- The job: the load floor of a four-wheeled classroom robot, on which students mount boards, sensors and a battery, 1 kg in all.
- Origin midway between the wheels, x forward; sizes in mm.
- It rests on four posts with M3 threads at x ±90.5, y ±59.5.
- Tyres, 65 in diameter, turn at x ±45, y 50.5 to 77.5 on both sides, with their axles 14 below the floor's underside.
- Standard servo centred at x 86: body 40.5 long by 20.5, holes on 49 x 10.
- Forked light barriers, 14 wide, hang through at x ±45, y ±17, over 26 x 3 encoder discs.
- Motor plugs lie below at x ±7, y ±10.5 and must be reached from above.
- Drive brackets end 1 below the underside, at x ±50.8 to ±70.8, y ±22.6 to ±24.6.
- Space: 300 x 175. Indoor use.
- Low cost, 3,000 a year; hole patterns may change with the course.

Hole patterns that may change rule out a dedicated tool, so this is laser-cut acrylic. It also insulates the boards that students lay on it.

The posts are 181 mm apart lengthwise. With 10 N in the middle, the critical section is beside the plug window, where 38 mm of the waist is left: 5 N x 88 mm / (38 x 3²/6) = 7.7 MPa at 3 mm thickness. Sag matters more than strength; a spread load gives roughly 2 mm in the middle, and the bracket tops limit it.

A 93 mm waist keeps 4 mm from the tyres, and the ends widen to reach the posts. The servo drops into a 41 x 21 mm window, with 4.5 mm holes that allow for different makes. Cross-shaped slots, 30 x 5 and 6 x 16 mm, give room for each disc and pass its barrier. A rounded triangular window opens over the plugs. Scattered 3 mm holes and long slots take the rest, and two 7.5 mm holes near the tail pass wires.

CAD program (FreeCAD, mm):

```python
"""Upper deck."""

import math

import FreeCAD as App
import Part
from FreeCAD import Vector

SIDES = (1, -1)
AXLE_X = 45
DECK_T = 3
POST_X, POST_Y = 90.5, 59.5
END_R = 80
NOSE_X, TAIL_X = 137.5, -127.5
WAIST_W = 93
BAY_X = 81  # outer end of a wheel bay
TONGUE_W, TONGUE_L, TONGUE_R = 20, 144, 3
HORN_R = 1.5
INSIDE_R = 1.5
HOLE_D = 3  # for the user's sensors and boards
SCREW_HOLE_D = 3.2  # M3, close clearance
TAIL_ROW_X, TAIL_ROW_N, TAIL_PITCH = -120.3, 7, 8.3
TAIL_INNER_X, TAIL_INNER_N = -111.5, 3
TAIL_SLANT_AT, TAIL_SLANT_ANGLE, TAIL_SLANT_N = (-116, 32.2), 45, 4
WIRE_HOLE_AT, WIRE_HOLE_D = (-94, 37), 7.5  # for wires only: the rear motors lie 4 below
BOARD_HOLES = [(-91.5, 25.5), (-19, 25.5), (29, 23), (30, 11.3), (39, 24.5), (51.8, 25.3)]  # on both sides
ODD_HOLE = (35.5, -27.5)
NOSE_RING_R = 77  # the outer row follows the edge
NOSE_RING_X = [POST_X, 98.5, 107, 114.5, 122]
NOSE_HOLES = [(POST_X, 49), (98.5, 44.5), (98.5, 55.5), (103.3, 47.5), (107, 38.5), (107, 50), (115, 32), (115, 42.5), (117.4, 47.7)]  # on both sides
NOSE_ROW_X, NOSE_ROW_N, NOSE_PITCH = 131, 3, 7.2
TAIL_WINDOW = dict(base=-76, half=17.5, apex=-91.5, r=4.5)  # centres of its corners
MIDDLE_WINDOW = dict(base=-2.7, half=21.5, apex=18, r=6)
ENCODER_Y = 17  # cross slots for an optional 26 x 3 encoder disc; its forked light barrier hangs through the upper deck
DISC_SLOT = (30, 5)
BARRIER_SLOT = (6, 16)
SERVO_X = 86
SERVO_WINDOW, SERVO_WINDOW_R = (41, 21), 0.8  # standard-size hobby servo, 40.5 x 20.5
SERVO_HOLE_PITCH, SERVO_HOLE_D = (49, 10.4), 4.5
SERVO_SLOT = (4.5, 2.5)
SIDE_SLOT_Y, SIDE_SLOT_W, SIDE_SLOT_END = 26, 5, 111
SIDE_SLOT_START = {1: 67, -1: 64}
CROSS_SLOT_X, CROSS_SLOT = 121, (63, 4)


def both_sides(points):
    return [(x, side * y) for x, y in points for side in SIDES]


def upright_edges(shape):
    return [e for e in shape.Edges if abs(e.CenterOfMass.z - DECK_T / 2) < 0.01]


def block(length, width, x=0, y=0):
    return Part.makeBox(length, width, DECK_T, Vector(x - length / 2, y - width / 2, 0))


def rounded_block(length, width, r, x=0, y=0):
    box = block(length, width, x, y)
    return box.makeFillet(r, upright_edges(box))


def slot(length, width, x=0, y=0, angle=0):
    r = width / 2
    c = length / 2 - r
    outline = [
        Part.LineSegment(Vector(-c, -r, 0), Vector(c, -r, 0)),
        Part.Arc(Vector(c, -r, 0), Vector(c + r, 0, 0), Vector(c, r, 0)),
        Part.LineSegment(Vector(c, r, 0), Vector(-c, r, 0)),
        Part.Arc(Vector(-c, r, 0), Vector(-c - r, 0, 0), Vector(-c, -r, 0)),
    ]
    solid = Part.Face(Part.Wire([g.toShape() for g in outline])).extrude(Vector(0, 0, DECK_T))
    solid.rotate(Vector(0, 0, 0), Vector(0, 0, 1), angle)
    solid.translate(Vector(x, y, 0))
    return solid


def rounded_triangle(base, half, apex, r):
    corners = [Vector(base, half, 0), Vector(base, -half, 0), Vector(apex, 0, 0)]
    triangle = Part.Face(Part.makePolygon(corners + corners[:1]))
    return triangle.makeOffset2D(r).extrude(Vector(0, 0, DECK_T))


def holes(d, points):
    return [Part.makeCylinder(d / 2, DECK_T, Vector(x, y, 0)) for x, y in points]


# The outline
nose_centre = NOSE_X - END_R
deck = slot(NOSE_X - TAIL_X, 2 * END_R, (NOSE_X + TAIL_X) / 2)
for x, y in both_sides([(0, WAIST_W / 2 + END_R / 2)]):
    deck = deck.cut(block(2 * BAY_X, END_R, x, y))  # wheel bays
deck = deck.makeFillet(HORN_R, [e for e in upright_edges(deck) if abs(e.CenterOfMass.y) > WAIST_W / 2 + 1])
deck = deck.fuse(rounded_block(TONGUE_W, TONGUE_L, TONGUE_R)).removeSplitter()
deck = deck.makeFillet(INSIDE_R, [e for e in upright_edges(deck) if abs(abs(e.CenterOfMass.y) - WAIST_W / 2) < 0.01])

# Windows and slots
openings = [rounded_triangle(**TAIL_WINDOW)]
for x, y in both_sides([(-AXLE_X, ENCODER_Y), (AXLE_X, ENCODER_Y)]):
    openings.append(block(*DISC_SLOT, x, y).fuse(block(*BARRIER_SLOT, x, y)).removeSplitter())
openings.append(slot(*CROSS_SLOT, CROSS_SLOT_X, 0, 90))

# Rows of holes at both ends
for x, count, pitch in ((TAIL_ROW_X, TAIL_ROW_N, TAIL_PITCH), (TAIL_INNER_X, TAIL_INNER_N, TAIL_PITCH), (NOSE_ROW_X, NOSE_ROW_N, NOSE_PITCH)):
    openings += holes(HOLE_D, [(x, (k - (count - 1) / 2) * pitch) for k in range(count)])
step_x = TAIL_PITCH * math.cos(math.radians(TAIL_SLANT_ANGLE))
step_y = TAIL_PITCH * math.sin(math.radians(TAIL_SLANT_ANGLE))
slant = [(TAIL_SLANT_AT[0] + k * step_x, TAIL_SLANT_AT[1] + k * step_y) for k in range(TAIL_SLANT_N)]
ring = [(x, math.sqrt(NOSE_RING_R**2 - (x - nose_centre) ** 2)) for x in NOSE_RING_X]
openings += holes(HOLE_D, both_sides(slant + ring))
openings += holes(SCREW_HOLE_D, both_sides([(-POST_X, POST_Y), (POST_X, POST_Y)]))

openings.append(rounded_triangle(**MIDDLE_WINDOW))  # the motor plugs are reached through it

# servo seat
openings.append(rounded_block(*SERVO_WINDOW, SERVO_WINDOW_R, SERVO_X))
for x in (SERVO_X - SERVO_HOLE_PITCH[0] / 2, SERVO_X + SERVO_HOLE_PITCH[0] / 2):
    openings += holes(SERVO_HOLE_D, both_sides([(x, SERVO_HOLE_PITCH[1] / 2)]))
    openings.append(slot(*SERVO_SLOT, x))

for side, start in SIDE_SLOT_START.items():
    openings.append(slot(SIDE_SLOT_END - start, SIDE_SLOT_W, (start + SIDE_SLOT_END) / 2, side * SIDE_SLOT_Y))
openings += holes(HOLE_D, both_sides(NOSE_HOLES + BOARD_HOLES) + [ODD_HOLE])
openings += holes(WIRE_HOLE_D, both_sides([WIRE_HOLE_AT]))

result = deck.cut(openings)
Part.show(result)
```
